Three joints of a bench robot have a motor on one side and a support bearing on the other. This part is the journal for that bearing. Heights are from the bottom of its seat, along the joint's axis.

1. Seat in the motor's cover: 20 mm across, 1.2 mm deep, with a 4.5 mm hole on the axis, countersunk for M4 from the far side.
2. It passes a 20.3 mm hole in a side plate between 1.2 and 4.2 mm.
3. Bearing 6803 (17 × 26 × 5 mm), held tight in its housing, from 5.2 to 10.2 mm. The motor locates the joint endwise, so the bearing must not.
4. A cover disc closes the joint at 11.5 mm.
5. Radial load on the bearing: up to 0.6 kN, with slow swings of 220° at most.
6. 900 a year, used indoors.

With the outer ring tight, the inner ring has to slide, so the journal is 16.97 mm in a 17 mm bore. The shoulder stands at 4.9 mm, 0.3 mm short of the bearing, and never pushes it endwise. The journal ends flush with the bearing at 10.2 mm.

The foot is 19.98 mm across and drops into the 20 mm seat, which centres it. One M4 thread through the axis takes the screw from behind. The load tries to tip the stub over the foot's edge: 0.6 kN × 7.7 mm / 10 mm = 0.46 kN, well within an M4's clamping force.

At the shoulder the bending stress is only about 3.5 MPa, so 6061 aluminium will do and steel would add weight for nothing. Journal and foot are turned in one chucking, which keeps them on one axis.

CAD program (build123d, mm):

```python
"""Idle stub."""

from build123d import *

LEAD_IN = 0.5
RING_SLIDING = 0.03
END_FLOAT = 0.3
PLATE_IN = 29
CHEEK_IN = 33
IDLE_BEARING, STUB_D, STUB_SINK = (17, 26, 5), 20, 1.2  # 6803
HANGING = (Align.CENTER, Align.CENTER, Align.MAX)


def hole(places, d, depth):
    with Locations(*places):
        Cylinder(d / 2, depth, align=HANGING, mode=Mode.SUBTRACT)


def rounded(points, radii=0):
    """A polygon with its corners rounded, by one radius or by one each."""
    radii = radii if isinstance(radii, (list, tuple)) else [radii] * len(points)
    area = sum(a[0] * b[1] - a[1] * b[0] for a, b in zip(points, [*points[1:], points[0]]))
    with BuildSketch() as shape:
        Polygon(*(points if area > 0 else points[::-1]), align=None)
        for point, radius in zip(points, radii):
            if radius:
                fillet(shape.vertices().sort_by_distance((*point, 0))[0], radius)
    return shape.sketch


def spin(profile):
    """Revolves (radius, z) points about Z."""
    revolve(Plane.XZ * rounded(profile), Axis.Z)


STUB_R = (IDLE_BEARING[0] - RING_SLIDING) / 2
STUB_SHOULDER = CHEEK_IN - PLATE_IN + STUB_SINK - END_FLOAT
STUB_L = STUB_SHOULDER + END_FLOAT + IDLE_BEARING[2]
STUB = [(0, 0), (STUB_D / 2 - 0.31, 0), (STUB_D / 2 - 0.01, 0.3), (STUB_D / 2 - 0.01, STUB_SHOULDER), (STUB_R, STUB_SHOULDER),
        (STUB_R, STUB_L - LEAD_IN), (STUB_R - LEAD_IN, STUB_L), (0, STUB_L)]

with BuildPart() as stub:
    spin(STUB)
    hole([Pos(0, 0, STUB_L)], 4, STUB_L)

result = stub.part
```
